- Joins a robot's upper arm tube to its elbow housing, with no play and no outside flange. It must part again for service.
- Datum: the housing's branch face, z = 0, positive into the tube.
- Housing: pilot Ø84, floor at z = -5.5. Twelve M3 threads on Ø75 at 15° and every 30°; two Ø4 dowels at ±87°, standing 5 proud.
- Tube: 6061, Ø90 outside, bore Ø84 H7 for the first 30 mm. It has sunk M3 holes at 45° and 225°, at z 8, 16 and 24, and a keyway 3.1 wide at 120°. The tube may be heated to 130 °C. Its far end is closed by the time it goes on.
- A harness plug, 23 wide, passes through the middle.
- Bending: 24 N m with the arm level, 107 N m at the drive's peak.
- IP54; 1,000 a year.

Since the tube's far end is closed, nothing can be tightened from inside once the tube is on. So the coupling is screwed to the housing first, and the tube is shrunk over it.

It is turned from 6061-T6, like the tube, so the fit keeps its grip as the arm warms. The spigot is 30 long and drawn 0.08 over the bore. At 130 °C the tube opens by 84 × 23·10⁻⁶ × 110 = 0.21 mm and slides on. Its wall is 5 thick, enough for the threads of the six tube screws. A Ø3 cross pin at 120° finds the keyway and sets the angle.

Ten M3 screws hold it down, in deep counterbores inside the spigot. The places at 45° and 225° stay empty, as the tube screws come through there. An O-ring groove in the pilot seals the joint. The middle is open to Ø68 for the plug.

CAD program (build123d, mm):

```python
"""Large coupling."""

import functools
import math
from collections import namedtuple
from dataclasses import dataclass
from build123d import *

LEAD, EDGE = 0.5, 0.3  # lead-in chamfers
SLIP = 0.03  # clearance of pilots and bonded hubs
NIP = 0.3  # stays open where screws clamp a bearing ring, whose width may be 0.12 under
FACE_GLAND = 0.8
FACE_GROOVE = 1.4
SHRINK = 0.08  # interference of the arm tubes on their couplings
CLEAR = {2.5: 2.7, 3: 3.4, 4: 4.5, 5: 5.5, 6: 6.6}
COUNTERBORE = {2.5: 5.0, 3: 6.0, 4: 7.5, 5: 9.0}
TAP_RUNOUT = 2  # drilled beyond a blind thread
DRILL_POINT = 140
DOWEL_TIGHT = 2.97
LOCATOR_FREE = 4.02
LOCATOR_L = 10
PILOT_DEPTH = 5.5
HUB_LIP = 3
ROLLER_Z, ROLLER_W = 5.5, 10  # crossed roller bearing
CUP_Z = ROLLER_Z + ROLLER_W + HUB_LIP + 1
CUP_PILOT = 3
COVER_T = 5
TUBE_D = 11
TUBE_END = 10
TUBE_SEAL_W = 3
WAVE_H = 1.4
ENCODER_ROOM = 7
ENCODER_GAP = 0.4
READ_HEAD = (5, 5, 1)
BOARD_T = 1.6
BOARD_DEPTH = 9.5
PLATE_LEG = 3
SPIGOT_L = 30
SPIGOT_WALL = 5
COUPLING_WEB = 5
COUPLING_RING, TUBE_SCREW_Z = -3, (8, 16, 24)  # heights of a coupling's O-ring and of its tube screws
PIN_Z = 8
Link = namedtuple("Link", "count turn dowel")  # screws into the next link: how many, and the direction of the first; and that of the two dowels, to each side
Hub = namedtuple("Hub", "thread count pcd turn")  # screws from the hub into the output flange
Arm = namedtuple("Arm", "screws pin")  # of an arm tube: the direction of its two opposite rows of screws, and that of the cross pin
Gear = namedtuple("Gear", "size ratio pitch_d depth rated peak")
Spline = namedtuple("Spline", "d width pcd count screw")
Boss = namedtuple("Boss", "d bore thick pcd count thread screw dowels")  # of the flexspline
Cam = namedtuple("Cam", "bore groove")  # of the wave generator and its circlip
Bearing = namedtuple("Bearing", "bore d width")
Motor = namedtuple("Motor", "d stack winding rim gap_d bore lead rated peak")
FRONT_BEARING, REAR_BEARING, TUBE_BEARING = Bearing(17, 26, 5), Bearing(20, 27, 4), Bearing(TUBE_END, 15, 4)  # 6803, 6704, 6700


@dataclass(eq=False)
class Size:
    """One size of joint module, with the diameters and heights that follow from its units."""
    name: str
    dia: float
    length: float  # seam to the cap's seat
    branch_z: float
    branch_x: float  # barrel axis to the branch's face
    cap_turn: float
    mark_turn: float
    wall: float  # of the housing, where it is cored
    metal: str  # of the output hub
    link: Link
    hub: Hub
    arm: Arm
    seal_d: float
    gear: Gear
    spline: Spline
    boss: Boss
    cam: Cam
    motor: Motor
    carrier_land: float  # the length over which the motor carrier lies in the housing, on heat paste
    carrier_screw: float
    post: float  # standoffs under the board

    def __post_init__(self):
        self.bore, self.lid_seat, self.lid_d, self.cap_pcd = self.dia - 14, self.dia - 11.5, self.dia - 19, self.dia - 7
        self.retainer_d, self.retainer_pcd = self.dia - 4, self.dia - 12
        self.roller_d, self.roller_bore, self.land_d = self.dia - 20, self.dia - 45, self.dia - 40
        self.pilot_d, self.link_pcd, self.link_bore, self.link_ring = self.dia - 6, self.dia - 15, self.dia - 22, self.dia - 26
        self.retainer_ring, self.dowel_pcd = self.roller_d + 1, self.roller_bore - 8
        self.cover_d, self.carrier_pcd = self.bore - 1, self.bore - 8
        self.hub_top = CUP_Z + (CUP_PILOT if self.boss.bore > TUBE_D else 0)
        self.spline_z = CUP_Z + self.gear.depth
        self.cover_z = self.spline_z + self.spline.width
        self.cam_top = self.cover_z - 0.3
        self.carrier_z = self.cover_z + COVER_T
        self.land_top = self.carrier_z + self.carrier_land
        self.front_z = self.cover_z + 1.5
        self.front_top = self.front_z + FRONT_BEARING.width
        self.stack_z = self.carrier_z + 1 + self.motor.winding
        self.stack_top = self.stack_z + self.motor.stack
        self.winding_d = self.motor.d - 2 * self.motor.rim
        self.board_z = self.length - BOARD_DEPTH
        self.brake_z = self.board_z - self.post
        self.rear_z = self.brake_z - WAVE_H - REAR_BEARING.width
        self.carrier_seat = self.cover_z + 0.5 + self.carrier_screw
        self.motor_ring_z = self.board_z - ENCODER_ROOM + 0.5
        self.tail_z = self.motor_ring_z + 2
        self.tube_bearing_z = self.tail_z - TUBE_BEARING.width
        self.tube_seal_z = self.tube_bearing_z - TUBE_SEAL_W - NIP
        self.track_z = self.board_z - READ_HEAD[2] - ENCODER_GAP
        self.output_ring_z = self.track_z - 2.5
        self.plate_z = self.board_z + BOARD_T + PLATE_LEG


LARGE = Size("Large", dia=90, length=112, branch_z=61, branch_x=52, cap_turn=32, mark_turn=0,
             wall=5, metal="alloy steel 42CrMo4", seal_d=58,
             link=Link(count=12, turn=15, dowel=87), hub=Hub(thread=4, count=8, pcd=35, turn=22.5), arm=Arm(screws=45, pin=120),
             gear=Gear(size=20, ratio=120, pitch_d=50.8, depth=21.3, rated=52, peak=107), spline=Spline(d=70, width=7.5, pcd=62, count=16, screw=16),
             boss=Boss(d=32, bore=16, thick=4.3, pcd=24, count=8, thread=5, screw=14, dowels=0), cam=Cam(bore=16, groove=15.2),
             motor=Motor(d=60, stack=15, winding=4, rim=1.8, gap_d=43, bore=33, lead=1.3, rated=0.75, peak=1.5), carrier_land=20, carrier_screw=20, post=19)
LOCATOR_ROOM = LOCATOR_L / 2 + 0.5


def circle(pcd, count, z=0, turn=0):
    """Places on a bolt circle."""
    return [Rot(0, 0, turn + 360 * k / count) * Pos(pcd / 2, 0, z) for k in range(count)]


def turned_over(places):
    return [place * Rot(180, 0, 0) for place in places]


def radial(turn, radius, z):
    """A place on a round wall, with z pointing outward."""
    return Rot(0, 0, turn) * Pos(radius, 0, z) * Rot(0, 90, 0)


def half_section(*corners):
    """The half section of a round piece, from corners (diameter, z) or (diameter, z, chamfer)."""
    spots = [Vector(c[0] / 2, c[1]) for c in corners]
    points = []
    for k, (corner, spot) in enumerate(zip(corners, spots)):
        beside = (spots[k - 1], spots[(k + 1) % len(spots)])
        points += [spot + (other - spot).normalized() * corner[2] for other in beside] if len(corner) > 2 else [spot]
    with BuildSketch(Plane.XZ) as section:
        with BuildLine():
            Polyline(*points, close=True)
        make_face()
    return section.sketch


def ring_section(bore, outside, z0, z1, *edge):
    return half_section((bore, z0, *edge), (outside, z0, *edge), (outside, z1, *edge), (bore, z1, *edge))


@functools.cache
def blind_hole(d, depth, drill, runout=TAP_RUNOUT):
    """The room of a tapped or reamed hole below z = 0, with the drill's run-out and point."""
    floor = -depth - runout
    with BuildPart() as hole:
        revolve(half_section((0, 0), (d, 0), (d, -depth), (drill, -depth), (drill, floor),
                             (0, floor - drill / 2 / math.tan(math.radians(DRILL_POINT / 2)))), Axis.Z)
    return hole.part


def reamed(d, depth):
    return blind_hole(d, depth, round(d - 0.2, 1), 1)


def link_screws(s, z=0):
    return circle(s.link_pcd, s.link.count, z, s.link.turn)


def link_dowels(s, z=-PILOT_DEPTH):
    """They carry the torque both ways. As they aren't opposite, the link fits in one position only."""
    return [Rot(0, 0, side * s.link.dowel) * Pos(s.link_pcd / 2, 0, z) for side in (1, -1)]


def coupling_section(s):
    pilot, spigot, inside = s.pilot_d - SLIP, s.pilot_d + SHRINK, s.pilot_d - 2 * SPIGOT_WALL
    return half_section((s.link_bore, -PILOT_DEPTH, EDGE), (pilot, -PILOT_DEPTH, LEAD), (pilot, 0), (spigot, LEAD), (spigot, SPIGOT_L, 2 * LEAD),
                        (inside, SPIGOT_L, EDGE), (inside, COUPLING_WEB), (s.link_bore, COUPLING_WEB))


def pilot_groove(s, z=COUPLING_RING):
    """Root diameter and flanks of the groove for the O-ring in a branch's pilot."""
    return s.pilot_d - 2 * FACE_GLAND, z - FACE_GROOVE / 2, z + FACE_GROOVE / 2


def coupling_pin(s):
    return radial(s.arm.pin, s.pilot_d / 2, PIN_Z)


def tube_screws(s, radius):
    """Two opposite rows along the arm"""
    return [radial(s.arm.screws + half, radius, z) for z in TUBE_SCREW_Z for half in (0, 180)]


def coupling_screws(s, z=0):
    """The branch's screw circle, less any places that lie under the tube screws"""
    return [place for k, place in enumerate(link_screws(s, z)) if (s.link.turn + 360 * k / s.link.count - s.arm.screws) % 180]


s = LARGE

root, z0, z1 = pilot_groove(s)
with BuildPart() as part:
    revolve(coupling_section(s), Axis.Z)
    revolve(ring_section(root, s.dia, z0, z1), Axis.Z, mode=Mode.SUBTRACT)
    with Locations(coupling_screws(s, SPIGOT_L)):
        CounterBoreHole(CLEAR[3] / 2, COUNTERBORE[3] / 2, SPIGOT_L - COUPLING_WEB)
    with Locations(turned_over(link_dowels(s))):
        add(reamed(LOCATOR_FREE, LOCATOR_ROOM), mode=Mode.SUBTRACT)
    with Locations(tube_screws(s, s.pilot_d / 2)):
        Hole(3 / 2, 2 * SPIGOT_WALL)
    with Locations(coupling_pin(s)):
        Hole(DOWEL_TIGHT / 2, 2 * SPIGOT_WALL)

result = part.part
```
